Two taper roller bearings, 60 x 95 x 23 mm, carry the turning arm of a sack manipulator on a fixed 60 mm spindle. A nut draws their inner rings together, and this part stands between them and decides the bearings' play. From the lower inner ring's outer face, the rings fill 0 to 23 mm and 76 to 99 mm. Their facing ends are about 68 mm across, and the cages turn outside 74 mm. The housing's bore around the gap is 86 mm, and the shoulders behind the outer rings vary a little from one housing to the next. The space is greased. One goes into each of 200 machines a year.

Length is the function here; everything else only has to keep out of the way. The nominal length is 53 mm, and each piece is faced to suit its housing, so that the nut can be pulled tight and still leave the right play. Facing only shortens a piece, so each is first cut to 54 mm: one turned to 53 mm would be too short for a housing whose shoulders stand further apart.

It is turned from S235 tube. The load is plain compression: the section is 785 mm², so every 10 kN from the nut adds only 13 MPa, and a harder steel would gain nothing.

The bore is 60.2 mm, so it slides over the spindle freely. The outside is 68 mm, which covers the inner rings' ends but stays inside the cages, with 9 mm left to the housing for grease. Chamfers of 0.5 mm keep burrs off the faces that set the play.

The part in CadQuery (millimetres):

```python
"""Swing spacer, at its nominal length. z = 0 is its lower end, 23 mm above the lower inner ring's outer face; the bearings' heights below count from the top of the column that holds the spindle."""

import cadquery as cq

SWING_BEARING = dict(bore=60, od=95, wide=23, cup=17.5, roller=8.2, count=25, lean=14.5)  # ISO 355 32012
LOWER_CONE_Z, UPPER_CONE_Z = 16, 115  # the cones' backs
HUB_Z = 3
SWING_SPACER_D = 68
HUB_SHOULDERS = (LOWER_CONE_Z + SWING_BEARING["wide"] - HUB_Z, UPPER_CONE_Z - SWING_BEARING["wide"] - HUB_Z)
od = SWING_SPACER_D
bore = SWING_BEARING["bore"] + 0.2
long = HUB_SHOULDERS[1] - HUB_SHOULDERS[0]
lead = 0.5

result = (
    cq.Workplane("XY")
    .circle(od / 2)
    .circle(bore / 2)
    .extrude(long)
    .edges("%CIRCLE")
    .chamfer(lead)
)
```
